Design the moving half of a hinge for a drone's battery lid, 60 a year, for outdoor use. Measured from the hinge bolt, an M4 that lies level, the lid's rim is 5 mm up and 26.5 mm ahead. The lid is a 2 mm plastic shell, oval in plan: 193.5 mm in half width and half length at the rim, 176 by 186 mm at 26 mm above the bolt. The fixed half has a 14.4 mm slot, with its floor 9 mm below the bolt, and a rubber washer squeezed to 1.2 mm goes on each side of the knuckle. The washers give 1 N m of friction. After 100 degrees of opening the knuckle must land on a stop face, 28 mm wide, whose plane passes 8 mm from the bolt's axis. Two cords between the lid and the frame come taut at the same angle, and take a push on the open lid.

The lid's flank curves both ways, so the bonding face has to copy it. Printing in PA12 gives that face without a tool, and 60 a year don't justify one.

The pad is 96 mm wide and hollowed to the lid's skin with 0.1 mm for glue. It spreads the hinge's moment over the thin shell, and tapers to about 3 mm at the lower edge of its ends. Along its top edge it is still about 10 mm thick at the ends and more between them, so there the bond does end at a stiff step. The washers' 1 N m bends the 2 mm shell there: if all of it crosses that edge, 6 x 1000 / (96 x 2²) = 16 MPa, where ABS or ASA bears about 40. The glue is peeled along the same line, far harder than the 0.24 MPa of plain bending over the pad's 96 x 16 mm, since that sum takes the shell as stiff. So use a toughened glue, not a brittle one, and pull the first bonded lid against its stop with 2 N m, cords off, before the others are glued.

The eye is 12 mm wide, which fills the slot with the two squeezed washers. Its 7 mm radius leaves 2 mm to the slot's floor and nearly 5 mm of nylon round the 4.3 mm hole. Above it stands a round barrel, 27 mm across. Its flat underside lies 8 mm above the bolt, so it meets the stop squarely at 100 degrees. That doesn't spare the narrow eye: the bolt answers the stop's push, about 10 mm away, so each N m on the stop pulls on the eye with about 100 N. Over the 12 x 9.7 mm beside the hole that is 0.9 MPa, which nylon bears easily. The barrel's top is domed.

The part in build123d (millimetres):

```python
"""Lid knuckle. The hinge bolt runs along x through y = 220, z = 606; z points up, and the lid lies ahead, towards -y."""

import math
from functools import cache
from build123d import *

BOLT_HOLE = 4.3
BODY_R = 207
LID_ROWS = [(603, 194, 194), (611, 193.5, 193.5), (619, 191, 192), (632, 176, 186), (647, 154, 175), (662, 129, 160)]  # z, half width, half length
LID_Z, LID_TOP, LID_CREASE, LID_SLOPE, LID_STEP, LID_TAIL, LID_EDGE = 611, 657, -21, 13, 108, 647, 6
LID_RECESS, LID_RECESS_Y = (128, 40, 1.5), 37
LID_PIVOT = (220, 606)
KNUCKLE_D = 27
KNUCKLE_TOP = 640
KNUCKLE_EYE = 7
KNUCKLE_W = 12
BOND = 0.1  # glue line on the lid
DOWN = (Align.CENTER, Align.CENTER, Align.MAX)


def outline(*corners):
    """A face through corners (u, v); a third figure rounds that corner."""
    with BuildSketch(mode=Mode.PRIVATE) as shape:
        with BuildLine():
            Polyline(*[c[:2] for c in corners], close=True)
        make_face()
        for u, v, *r in corners:
            if r:
                fillet(shape.vertices().sort_by_distance((u, v, 0))[0], r[0])
    face = shape.face()
    return face if face.normal_at().Z > 0 else -face


def lathe(*corners):
    """A solid of revolution about z through corners (r, z)."""
    section = outline(*corners)
    with BuildPart(mode=Mode.PRIVATE) as piece:
        with BuildSketch(Plane.XZ):
            add(section)
        revolve(axis=Axis.Z)
    return piece.part


def drill(places, d, depth, z=0):
    """Holes that run down from z, at points of the plan or at placed frames."""
    with Locations([p if isinstance(p, Location) else Pos(*p, z) for p in places]):
        Cylinder(d / 2, depth, align=DOWN, mode=Mode.SUBTRACT)


def facing(at, way):
    """The frame at a point whose z points that way."""
    return Plane(origin=at, z_dir=way).location


def lid_roof(y):
    """The height of the lid's front slope."""
    return LID_TOP + (y - LID_CREASE) * math.tan(math.radians(LID_SLOPE))


@cache
def lid_form(inset):
    """The lid so far inside its skin; it runs on below the rim."""
    def half_size(column, z):
        skin = Edge.make_spline([(row[column], row[0]) for row in LID_ROWS])
        line = Edge.make_spline([skin @ (k / 24) + (skin % (k / 24)).rotate(Axis.Z, 90) * inset for k in range(25)])
        return line.find_intersection_points(Edge.make_line((0, z), (BODY_R, z)))[0].X

    side = outline((-230, 580), (-230, lid_roof(-230)), (LID_CREASE, LID_TOP, 90), (LID_STEP, LID_TOP, 14), (LID_STEP + 16, LID_TAIL, 14), (230, LID_TAIL), (230, 580))
    length, width, depth = LID_RECESS
    with BuildPart(mode=Mode.PRIVATE) as form:
        for z in range(LID_Z - 6, LID_TOP + 3, 3):
            with BuildSketch(Plane.XY.offset(z)):
                Ellipse(half_size(1, z), half_size(2, z))
        loft()
        with BuildSketch(Plane.YZ):
            add(side)
            if inset:
                offset(amount=-inset)
        extrude(amount=220, both=True, mode=Mode.INTERSECT)
        flank = form.faces().sort_by(SortBy.AREA).filter_by(GeomType.BSPLINE)[-1]
        fillet(flank.wires().sort_by(Axis.Z)[-1].edges().filter_by(lambda e: min((e @ 0).Z, (e @ 1).Z) > LID_Z), LID_EDGE - inset)
        for z, grow in ((-depth, 0), (1, 5)):
            with BuildSketch(Plane.XY.offset(LID_TOP - inset + z)):
                with Locations((0, LID_RECESS_Y)):
                    RectangleRounded(length + 2 * grow + inset / 2, width + 2 * grow + inset / 2, 8 + grow + inset / 4)
        loft(mode=Mode.SUBTRACT)
    return form.part


y, z = LID_PIVOT
r, foot = KNUCKLE_D / 2, z + KNUCKLE_EYE + 1
with BuildPart() as knuckle:
    with Locations((0, y, 0)):
        add(lathe((0, foot), (r, foot), (r, KNUCKLE_TOP, r - 0.5), (0, KNUCKLE_TOP)))
    with BuildSketch(Plane.YZ):
        with Locations((y, z + 4)):
            SlotCenterToCenter(8, 2 * KNUCKLE_EYE, rotation=90)
    extrude(amount=KNUCKLE_W / 2, both=True)
    with BuildSketch(Plane.XY.offset(foot)):  # the pad that is bonded to the lid
        add(outline((-10, y), (-22, 199), (-48, 190), (-48, 172), (48, 172), (48, 190), (22, 199), (10, y)))
    extrude(amount=16)
    with Locations((0, BOND, 0)):
        add(lid_form(0), mode=Mode.SUBTRACT)
    drill([facing((20, y, z), (1, 0, 0))], BOLT_HOLE, 40)

result = knuckle.part
```
